Water and mud must be kept out of six open ends of 40 mm square steel tube on the deck of an outdoor machine, which makes 600 of these a year. Two of the tubes have 2 mm walls and 4 mm outside corner radii, the other four ends 3 mm walls and 6 mm radii, and one part must suit both. In front of the four thicker ends stands a round jack tube, 3.8 mm from the cut end at its nearest; nothing loads the part itself.

With no load to carry, the part only has to cover the opening and take a weld. I make it a flat square of S235, 39 × 39 × 2 mm, laser-cut and laid on the tube's end.

Being 39 mm wide, it leaves a 0.5 mm step along each side of the tube for the weld to run in. It still overlaps the opening of the thinner tube, 36 mm wide, by 1.5 mm on each side. Corners of 4 mm follow the thinner tube and stand only about 0.1 mm proud of the thicker one, so one part serves all six ends.

The 2 mm thickness leaves 1.8 mm to the jack tube and matches the thinner wall, so both heat up evenly in welding.

The model, in build123d:

```python
"""Tie cap."""

import math
from build123d import *

RAIL = 40
CAP_T = 2


def rounded(points, radii, closed):
    """A wire through the points, each corner rounded by its radius."""
    points, runs = [Vector(*p) for p in points], []
    for k, (p, r) in enumerate(zip(points, radii)):
        if not r or not closed and k in (0, len(points) - 1):
            runs.append((p, None, p))
            continue
        a, b = (points[k - 1] - p).normalized(), (points[(k + 1) % len(points)] - p).normalized()
        half = math.radians(a.get_angle(b)) / 2
        runs.append((p + a * r / math.tan(half), p + (a + b).normalized() * (r / math.sin(half) - r), p + b * r / math.tan(half)))
    edges = []
    for k, (start, middle, end) in enumerate(runs):
        if middle is not None:
            edges.append(Edge.make_three_point_arc(start, middle, end))
        onward = runs[(k + 1) % len(runs)][0]
        if (closed or k < len(runs) - 1) and (onward - end).length > 1e-6:
            edges.append(Edge.make_line(end, onward))
    return Wire(edges)


def outline(*corners, mode=Mode.ADD):
    """Sketch: a polygon of (x, y) or (x, y, radius)."""
    face = Face(rounded([c[:2] for c in corners], [c[2] if len(c) > 2 else 0 for c in corners], True))
    add(face if face.normal_at().Z > 0 else -face, mode=mode)


def oblong(x0, x1, y0, y1, r=0, mode=Mode.ADD):
    outline((x0, y0, r), (x1, y0, r), (x1, y1, r), (x0, y1, r), mode=mode)


w = RAIL - 1
h = RAIL - 1
t = CAP_T
r = 4

with BuildPart() as p:
    with BuildSketch():
        oblong(-w / 2, w / 2, -h / 2, h / 2, r)
    extrude(amount=t)

result = p.part
```
